- Passes the tilt torque of a welding positioner from four planet gears to a Ø55 mm trunnion.
- Datum: the trunnion's end face and axis. The face has an M8 thread at its centre and four 10 mm dowels on a Ø36 circle, standing out 7.5 mm.
- Planets: 12 mm wide, bushes of 16 mm bore, on a Ø84 circle, between 8.5 and 20.5 mm from the datum. The sun gear turns between them from 8.5 mm outward.
- Fixed ring gear: its plate begins 6 mm from the datum and has a recess Ø141, 2.5 mm deep, facing the trunnion.
- A fixed spacer closes the stage from 21 mm outward, and keeps the planets from sliding off.
- A post cap's top lies 63.5 mm below the axis and reaches to 6 mm from the datum.
- Torque: 740 N m in use, 1,130 N m at a stop; slow, by hand.
- The gears are packed with grease; outside is spatter and dust.
- One per machine, 300 a year.

At the stop, each stud carries 1,130/(4 × 0.042) = 6.7 kN, or 8.4 kN if one planet takes 1.25 times its share. Its middle is 6.5 mm from the root, which gives 137 MPa in a 15.95 mm stud. C45 does that easily.

The studs are milled from a boss on the turned blank. Being one piece with the disc, they can't work loose, and their pitch comes from one set-up. They're 12.5 mm long, so they reach the planets' outer faces.

The hub is Ø110 × 8 mm, so it passes over the post cap with 8.5 mm to spare. Beyond the cap it widens into a Ø140 skirt, 1.5 mm thick, which turns in the plate's recess and keeps grease in and spatter out. Four reamed holes take the torque on the dowels; the central M8 screw is sunk 0.5 mm deep to clear the sun.

The model, in FreeCAD:

```python
"""Planet carrier."""

import math
import FreeCAD as App
import Part
from FreeCAD import Vector

CLEAR = {4: 4.5, 5: 5.5, 6: 6.6, 8: 9, 10: 11}
SINK = 2.24  # ISO 10642 head over thread
LEAD_IN = 0.5
TILT_MODULE = 2
SUN_TEETH = 17
PLANET_TEETH = 25
PLANETS = 4
PLANET_CIRCLE = TILT_MODULE * (SUN_TEETH + PLANET_TEETH)
PLANET_W, STAGE_GAP = 12, 0.5  # the gap lies beside each turning face and over each sunk head
BUSH_BORE = 16
BUSH_PLAY = 0.05
CARRIER_D, CARRIER_T, CARRIER_SKIRT_D, CARRIER_SKIRT_T = 110, 8, 140, 1.5  # the skirt keeps grease in and spatter out
CARRIER_DOWEL_D = 10
CARRIER_CIRCLE = 36
CARRIER_DOWELS = 4
STAGE_DOWEL_PLAY = 0.03


def polar(r, angle):
    return r * math.cos(math.radians(angle)), r * math.sin(math.radians(angle))


def round_of(diameter, count, start=0):
    return [polar(diameter / 2, start + 360 * k / count) for k in range(count)]


def sunk_hole(d, depth, below=0):
    sink = SINK * d / 2 + below
    hole = Part.makeCylinder(CLEAR[d] / 2, depth, Vector(0, 0, -depth))
    head = Part.makeCone(CLEAR[d] / 2, sink, sink - CLEAR[d] / 2, Vector(0, 0, CLEAR[d] / 2 - sink))
    return hole.fuse(head)


def turned(outline):
    """Revolves an outline of (radius, z) about Z."""
    points = [Vector(x, 0, z) for x, z in outline]
    section = Part.Face(Part.makePolygon(points + points[:1]))
    return section.revolve(Vector(0, 0, 0), Vector(0, 0, 1), 360)


CARRIER_HOLES = round_of(CARRIER_CIRCLE, CARRIER_DOWELS, 180 / CARRIER_DOWELS)
CARRIER_DOWEL_HOLE = CARRIER_DOWEL_D + STAGE_DOWEL_PLAY
STUD_D, STUD_L = BUSH_BORE - BUSH_PLAY, PLANET_W + STAGE_GAP
STUDS = round_of(PLANET_CIRCLE, PLANETS)


def carrier_outline():
    hub, skirt, step = CARRIER_D / 2, CARRIER_SKIRT_D / 2, CARRIER_T - CARRIER_SKIRT_T
    return [(0, 0), (hub - LEAD_IN, 0), (hub, LEAD_IN), (hub, step), (skirt, step), (skirt, CARRIER_T), (0, CARRIER_T)]


r = STUD_D / 2
carrier = turned(carrier_outline())
studs = [Part.makeCylinder(r, STUD_L, Vector(*p, CARRIER_T)) for p in STUDS]
carrier = carrier.multiFuse(studs).removeSplitter()
top = CARRIER_T + STUD_L
carrier = carrier.makeChamfer(LEAD_IN, [e for e in carrier.Edges if abs(e.CenterOfMass.z - top) < 0.001])
for p in CARRIER_HOLES:
    carrier = carrier.cut(Part.makeCylinder(CARRIER_DOWEL_HOLE / 2, CARRIER_T, Vector(*p, 0)))
carrier = carrier.cut(sunk_hole(8, CARRIER_T, STAGE_GAP).translated(Vector(0, 0, CARRIER_T)))

result = carrier
Part.show(result)
```
